A drone's arm leaves its electronics bay through an arch in the canopy. Something must close the gap round the arm against spray and rinse water.

Datum: the arm's axis, level.

- Arm: round tube, 40 mm outside, fixed.
- Arch: 56 mm wide, with a half-round top of 28 mm radius about the axis and straight sides below.
- Canopy wall: 2 mm thick, leaning inward 4° from the upright.
- Below: a flat rubber seal, 22 mm under the axis.
- The canopy is lifted off for service and must drop back over this part without tools.
- Crop chemicals, sun, 0 to 40 °C.
- 8,000 a year.

A flat piece of rubber in the shape of the arch can do all of this, so I cut it from 4 mm EPDM sheet on a steel-rule die. EPDM stands sun and water, and the die is cheap. Oils and the solvents in some crop chemicals swell it. The boot meets them only as splashes, so rinse it after spraying, and replace it once it has swollen or gone soft.

The 38 mm bore stretches 5% on the 40 mm tube, so the boot grips and stays put when the canopy comes off. Its outline is 0.6 mm larger than the arch all round and presses against the edge. Under the tube, 3.3 mm of rubber fills a 2 mm gap down to the seal.

Thickness follows from the leaning wall. Over the 50 mm from seal to arch top the wall wanders 3.5 mm. A boot of 1.5 mm could only just touch it at both ends, while 4 mm leaves overlap along the whole edge.

The model, in build123d:

```python
"""Arm boot. The arm's axis is z, and y points up."""

from build123d import *

ARCH_W = 56
BOOT_T = 4
BOOT_BORE = 38
PLATE_GAP = 48
SEAL_T = 2
BOOT_BITE = 0.6

with BuildPart() as boot:
    with BuildSketch():
        Circle(ARCH_W / 2 + BOOT_BITE)
        Rectangle(ARCH_W + 2 * BOOT_BITE, ARCH_W, align=(Align.CENTER, Align.MAX))
        with Locations((0, SEAL_T - BOOT_BITE / 2 - PLATE_GAP / 2)):  # it presses on the canopy seal
            Rectangle(2 * ARCH_W, ARCH_W, align=(Align.CENTER, Align.MAX), mode=Mode.SUBTRACT)
        Circle(BOOT_BORE / 2, mode=Mode.SUBTRACT)
    extrude(amount=BOOT_T)

result = boot.part
```
